The two legs of an ironing board's inner frame need a tie near the floor, so that they neither spread nor twist. The legs are 19 mm steel tubes with a 0.9 mm wall.

Where the tie goes, their centre lines are 101.3 mm either side of the middle, and each leans outward by 3.5° going down. The tie's axis is 32.6 mm above the ends of the legs. A push-on foot will cover the lowest 19 mm of each leg and must still go on.

Side forces are small, about 10 N at a foot, because the board tips over before they grow. Each leg has a 3 mm hole on its inner side at this height, up to 4 mm off the tie's axis, to let air out during joining; the tie has to cover it. The finished frame is powder coated as one. We build 100,000 a year.

A piece of 16 x 0.7 mm steel tube, welded in, costs little and takes the frame's powder coat with it. With only 10 N at the feet, strength does not set the size; the joint does.

At 16 mm it is narrower than the 19 mm leg, so its whole end lands on the leg's flank and can be welded all round. Its 14.6 mm bore covers the vent hole easily. Its lower side stays 24.6 mm above the leg's end, clear of the foot.

Both ends are coped to the leg's 19 mm diameter, with the cutter tilted 3.5° to match the lean, so that the seam closes. The tube is first sawn to 192.7 mm, which is 5 mm short of each leg's axis. At the tube's edge the leg's surface lies about 5.1 mm from that axis, so the hole saw cuts the full profile and little metal is wasted.

CAD program (CadQuery, mm):

```python
"""Cross tube."""

from math import radians, tan
import cadquery as cq

TUBE = 19
WALL = 0.7
INNER_HALF = 85
INNER_KNEE = 250
INNER_SPLAY = 3.5
CROSS_D, CROSS_AT = 16, 517
COPE_STOP = 5  # a tube that is coped is sawn off so far short of its partner's axis


def tand(angle):
    return tan(radians(angle))


CROSS_HALF = INNER_HALF + (CROSS_AT - INNER_KNEE) * tand(INNER_SPLAY)


def straight(d, length, wall=0):
    """A length of tube or wire along y."""
    stock = cq.Workplane("XZ").circle(d / 2)
    if wall:
        stock = stock.circle(d / 2 - wall)
    return stock.extrude(length / 2, both=True)


tube = straight(CROSS_D, 2 * (CROSS_HALF - COPE_STOP), WALL)
for s in (-1, 1):
    # copes for the legs: hole-sawn, here drilled
    cope = (
        cq.Workplane("XY")
        .circle(TUBE / 2)
        .extrude(CROSS_D, both=True)
        .rotate((0, 0, 0), (1, 0, 0), s * INNER_SPLAY)
        .translate((0, s * CROSS_HALF, 0))
    )
    tube = tube.cut(cope)

result = tube
```
